In a steering servo's greased gear train, this wheel takes the drive from one compound gear to the next, at 39:9. At stall it carries 0.24 N m, for short spells.

Heights are from the foot of the pinion that it sits on.

- Driving pinion: 9 teeth, module 0.3, shift +0.5, tip 3.5 mm, 7.05 mm away, toothed from -0.3 to 5.1.
- Its own pinion ends in a 1.7 mm long stub: nine teeth of module 0.4, shift +0.5, turned down to 3.5 mm (0 / -0.008). A shoulder follows at 1.7. The wheel must never slip or drop.
- The output wheel overlaps it from 2.0 up.
- Another wheel runs below, with its top at -0.3.
- The output shaft, 3.9 mm across, stands 7.95 mm away on the side opposite the driving pinion.

Quantity: 20,000 a year.

At stall the teeth carry 0.24 / 0.00573 = 42 N. On a 1.7 mm face that makes about 1,750 MPa at the pitch point, so the wheel is 16MnCr5, case-hardened after hobbing. The face fills the stub and stays 0.3 mm below the output wheel.

Thirty-nine teeth of module 0.3 would normally measure 12.3 mm over the tips. That would foul the output shaft: 6.15 + 1.95 = 8.10 mm, with 7.95 mm between the axes. A shift of -0.96 reduces the tip to 11.67 mm and clears the shaft by 0.16 mm.

The hole is broached to the stub's tooth form, 3.48 mm across. It presses by 0.02 mm on the lands, which centre the wheel, and by 0.01 mm on the flanks. The torque makes 0.24 / 0.00165 = 145 N there. Over nine flanks of about 1.6 x 0.19 mm that is 53 MPa. Hole and stub are gauged after hardening, since the press depends on hundredths.

The part in build123d (millimetres):

```python
"""Third wheel."""

import math
from collections import namedtuple
from build123d import *

FLOAT = 0.1
Teeth = namedtuple("Teeth", "module count shift tip")
WHEEL_2 = Teeth(0.3, 39, -0.96, 11.67)
WHEEL_3 = WHEEL_2
PINION_3 = Teeth(0.4, 9, 0.5, 4.67)
PRESSURE_ANGLE, DEDENDUM, HOB_RADIUS, BACKLASH, TOOTH_EDGE = 20, 1.25, 0.38, 0.03, 0.1
FACE_1 = 0.9
FACE_2 = 1.1
FACE_3 = 1.7
OUTPUT_FACE = 3.1
GEAR_GAP = 0.3
END_FLOAT = 0.2
LARGE_SEAT = 3.5
SEAT_PRESS = 0.02
FLANK_PRESS = 0.01
PIN_PRESS = 0.01
MID_PIN_HOLE = 1.5
END_PIN_SEAT = 1.2
MID_PIN_D = MID_PIN_HOLE + PIN_PRESS
Z_FLOOR = 16.2
HOOD_FLOOR = 0.6
Z_WHEEL_1 = Z_FLOOR + END_FLOAT
Z_HOOD = Z_WHEEL_1 + FACE_1 + GEAR_GAP
Z_END_PIN = Z_HOOD + HOOD_FLOOR
Z_GEAR_2 = Z_END_PIN + END_PIN_SEAT
Z_GEAR_3 = Z_GEAR_2 + FACE_2 + GEAR_GAP
Z_OUTPUT_WHEEL = Z_GEAR_3 + FACE_3 + GEAR_GAP
Z_GEAR_TOP = Z_OUTPUT_WHEEL + OUTPUT_FACE
Pinion = namedtuple("Pinion", "teeth length pin seat hub collar")
THIRD_PINION = Pinion(PINION_3, Z_GEAR_TOP - Z_GEAR_3, MID_PIN_D, LARGE_SEAT, FACE_3, 0)


def polar(radius, angle):
    return radius * math.cos(angle), radius * math.sin(angle)


def root_diameter(teeth):
    return teeth.module * (teeth.count + 2 * teeth.shift - 2 * DEDENDUM)


def broach_pilot(pinion):
    return round(root_diameter(pinion.teeth) + FLOAT, 2)


def tooth_outline(teeth, thinning=BACKLASH / 2):
    """Teeth as the hob leaves them, a little past the blank's rim: involute flanks on trochoid roots."""
    m, alpha, pitch = teeth.module, math.radians(PRESSURE_ANGLE), 2 * math.pi / teeth.count
    rolling, corner, tip = m * teeth.count / 2, m * HOB_RADIUS, teeth.tip / 2 + m / 20
    depth = m * (DEDENDUM - teeth.shift) - corner
    land = math.pi * m / 4 + thinning / 2 - (m * DEDENDUM - corner) * math.tan(alpha) - corner / math.cos(alpha)

    def root(slope):
        along = depth / math.tan(slope)
        x, y = along + corner * math.cos(slope), rolling - depth - corner * math.sin(slope)
        return math.hypot(x, y), pitch / 2 - math.atan2(x, y) - (land - along) / rolling

    def involute(radius):
        at = math.acos(rolling * math.cos(alpha) / radius)
        thick = math.pi / 2 + 2 * teeth.shift * math.tan(alpha) - thinning / m
        return radius, thick / teeth.count + math.tan(alpha) - alpha - math.tan(at) + at

    flank = [root(math.radians(slope)) for slope in (90, 70, 52, 38, 28, PRESSURE_ANGLE)]
    (floor, foot), form = flank[0], flank[-1][0]
    flank += [involute(form + (tip - form) * k / 5) for k in range(1, 6)]
    crest = flank[-1][1]
    with BuildSketch() as outline:
        with BuildLine():
            for k in range(teeth.count):
                c = k * pitch
                Spline([polar(r, c - half) for r, half in flank])
                Line(polar(tip, c - crest), polar(tip, c + crest))
                Spline([polar(r, c + half) for r, half in reversed(flank)])
                Line(polar(floor, c + foot), polar(floor, c + pitch - foot))
        make_face()
    return outline.sketch


def splined_hole(pinion):
    """The broached hole of the wheel that sits on this pinion."""
    with BuildSketch() as hole:
        add(tooth_outline(pinion.teeth, BACKLASH / 2 + FLANK_PRESS))
        Circle((pinion.seat - SEAT_PRESS) / 2, mode=Mode.INTERSECT)
        Circle(broach_pilot(pinion) / 2)
    return hole.sketch


def toothed_rim(teeth, z0, z1):
    """The outside of a turned blank between two levels, with the ends of its teeth chamfered: (radius, z)."""
    rim = teeth.tip / 2
    return [(rim - TOOTH_EDGE, z0), (rim, z0 + TOOTH_EDGE), (rim, z1 - TOOTH_EDGE), (rim - TOOTH_EDGE, z1)]


def hobbed(profile, teeth):
    """A blank turned to the profile, and hobbed."""
    with BuildPart() as part:
        with BuildSketch(Plane.XZ):
            Polygon(*profile, align=None)
        revolve(axis=Axis.Z)
        extrude(tooth_outline(teeth), max(z for _, z in profile), mode=Mode.INTERSECT)
    return part.part


teeth = WHEEL_3
pinion = THIRD_PINION

with BuildPart() as wheel:
    add(hobbed([(0, 0), *toothed_rim(teeth, 0, pinion.hub), (0, pinion.hub)], teeth))
    extrude(splined_hole(pinion), pinion.hub, mode=Mode.SUBTRACT)

result = wheel.part
```
